A console stands on the edge of a vehicle's deck, beside a steel rail. Feet hold it down; one of these parts at each side ties its back to the rail, so that it can't be pulled over. Heights are from the console's foot.

- The console's back is a 2 mm steel plate, 15 mm from the rail's face. Its side edges lean inward by 10°.
- The rail is 5 mm thick and reaches 106 mm up. At each side it has two M5 threads, at 22 and 80 mm, 15 mm outside the console's edge.
- Someone pulling with 300 N, 660 mm up, puts 1300 N on each upper screw if the feet give no help.
- The screws must be reached from the front, beside the console.
- 200 a year, painted.

The gap is 15 mm, so a 15 mm plate fills it and bears flat on both sides. A thinner, bent bracket would flex where this one is simply clamped. The two screws' pull, 15 mm beyond the console's edge, bends the 87 mm high plate with under 10 MPa.

S235 is cut by laser and welded to the console's back. The plate laps 25 mm behind the console for the weld and stands out 28 mm beside it. With the holes 15 mm out, a hexagon key reaches the screw heads past the console's edge. The holes are 5.5 mm, plain, since the threads are in the rail. They are drilled from the back once the console is welded: a laser doesn't cut so small a hole cleanly through 15 mm, and the screws have only 0.25 mm of play each way.

The outline leans by the same 10° as the console's side, so the visible strip has an even width. Turned over, the same plate fits the other side. Its corners are rounded to 4 mm.

The model, in build123d:

```python
"""Console lug.

x is measured from the middle of the console, y is the height above the floor, and z runs from the rail's face to the console's back.
The brief's heights start at y = 440, the top of the console's feet.
"""

import math
from build123d import *

NEAR_RAIL_Y = 460
CONSOLE_Y = 547
CONSOLE_DEPTH = 72
CONSOLE_TOP = 1085
CONSOLE_HEAD = 186
CONSOLE_LEAN = 10
CONSOLE_LUG_ZS, CONSOLE_LUG_OUT = (462, 520), 15
CLEAR = {3: 3.4, 4: 4.5, 5: 5.5, 6: 6.6, 8: 9, 10: 11, 12: 13.5}


def tan(degrees):
    return math.tan(math.radians(degrees))


def outline(*points):
    """A sketch through these corners, in either sense."""
    area = sum(a[0] * b[1] - b[0] * a[1] for a, b in zip(points, points[1:] + points[:1]))
    with BuildSketch(mode=Mode.PRIVATE) as sketch:
        Polygon(*(points if area > 0 else points[::-1]), align=None)
    return sketch.sketch


def dots(diameter, points):
    """Circles of one size."""
    with BuildSketch(mode=Mode.PRIVATE) as sketch:
        with Locations(*points):
            Circle(diameter / 2)
    return sketch.sketch


def console_half(z):
    """Half the console's width at this height."""
    return CONSOLE_HEAD + (CONSOLE_TOP - z) * tan(CONSOLE_LEAN)


CONSOLE_LUG_SCREWS = [(console_half(z) + CONSOLE_LUG_OUT, z) for z in CONSOLE_LUG_ZS]


def plate(shape, thickness, *cuts):
    """A flat piece: this outline less these cut-outs."""
    with BuildPart(mode=Mode.PRIVATE) as piece:
        with BuildSketch():
            add(shape)
            for cut in cuts:
                add(cut, mode=Mode.SUBTRACT)
        extrude(amount=thickness)
    return piece.part


low, high = CONSOLE_LUG_ZS[0] - 13, CONSOLE_LUG_ZS[1] + 16
with BuildSketch() as shape:
    add(outline(*[(console_half(z) + x, z) for x, z in ((-25, low), (28, low), (28, high), (-25, high))]))
    fillet(shape.vertices(), 4)

result = plate(shape.sketch, CONSOLE_Y - CONSOLE_DEPTH - NEAR_RAIL_Y, dots(CLEAR[5], CONSOLE_LUG_SCREWS))
```
